On the side of an underwater vehicle's hull, a rubber cable plug lies along the tube and could be dragged out when its lead snags with 100 N. This part has to stop it; 40 are made a year. The hull is 168.3 mm in diameter. The plug is 22 mm wide, bevelled to a flat shoulder of 17 mm, and behind it a round boot tapers from 15 to 11 mm over 19 mm, with its axis 9.35 mm above the hull. Two M3 threads in the hull's wall stand 12 mm to each side of that axis, 4.6 mm behind the shoulder. It is handled on deck and lives in sea water.

The plug must be stopped by its shoulder, not squeezed by its boot. A small cradle therefore slides under the boot and stands 0.1 mm behind the shoulder.

It is 32 mm wide and 9 mm long. A half-round trough of 7.7 mm radius clears the boot, and the underside is curved to the hull's 84.15 mm radius, so it sits without rocking. Two such curves back to back suit printing in PA12, which needs no tools and doesn't corrode.

Two M3 cap screws hold it, each taking 50 N across, about 10 MPa in its core. Their heads sink 3.2 mm into 6 mm counterbores. Wider ones of 6.5 mm would leave only 0.75 mm at the ends instead of 1 mm. Under the boot 1.65 mm of nylon joins the two halves, so it stays one piece to pick up.

The model, in OpenSCAD:

```openscad
// Tail keeper. y runs along the boot, away from the plug, whose shoulder lies at y = 115;
// z points out of the hull, whose surface under the boot's axis lies at z = -0.35.

$fn = 96;

CLEAR_3 = 3.4;
NARROW_SINK_D = 6;
HULL_R = 168.3 / 2;  // 6 inch schedule 120 pipe
SOCKET_H = 18;
PLUG_TO = 115;
BOOT_R = 7.5;
KEEPER_W = 32;
KEEPER_L = 9;
KEEPER_SCREW_X = 12;
KEEPER_Y = PLUG_TO + 0.1 + KEEPER_L / 2;
KEEPER_H = SOCKET_H / 2;
KEEPER_SINK = 3.2;
KEEPER_CORNER_R = 1.5;
SOCKET_SINK = 2.5;
TAIL_PORT_SEAT = 82;
SIDES = [1, -1];
on_tube = true;
eps = 0.01;

module rounded_rectangle(w, l, r) {
    offset(r = r)
        square([w - 2 * r, l - 2 * r], center = true);
}

module along(r, l) {
    rotate([-90, 0, 0])
        cylinder(r = r, h = l, center = true);
}

module screw_hole(bottom) {
    translate([0, 0, bottom - eps])
        cylinder(d = CLEAR_3, h = KEEPER_H - bottom + 2 * eps);
    translate([0, 0, KEEPER_H - KEEPER_SINK])
        cylinder(d = NARROW_SINK_D, h = KEEPER_SINK + eps);
}

module cradle() {
    bottom = on_tube ? -SOCKET_SINK : 0;

    translate([0, KEEPER_Y, 0])
        difference() {
            translate([0, 0, bottom])
                linear_extrude(KEEPER_H - bottom)
                    rounded_rectangle(KEEPER_W, KEEPER_L, KEEPER_CORNER_R);

            translate([0, 0, SOCKET_H / 2])
                along(BOOT_R + 0.2, KEEPER_L + 2);

            if (on_tube)
                translate([0, 0, -TAIL_PORT_SEAT - SOCKET_SINK])
                    along(HULL_R, KEEPER_L + 2, $fn = 720);

            for (s = SIDES)
                translate([s * KEEPER_SCREW_X, 0, 0])
                    screw_hole(bottom);
        }
}

cradle();
```
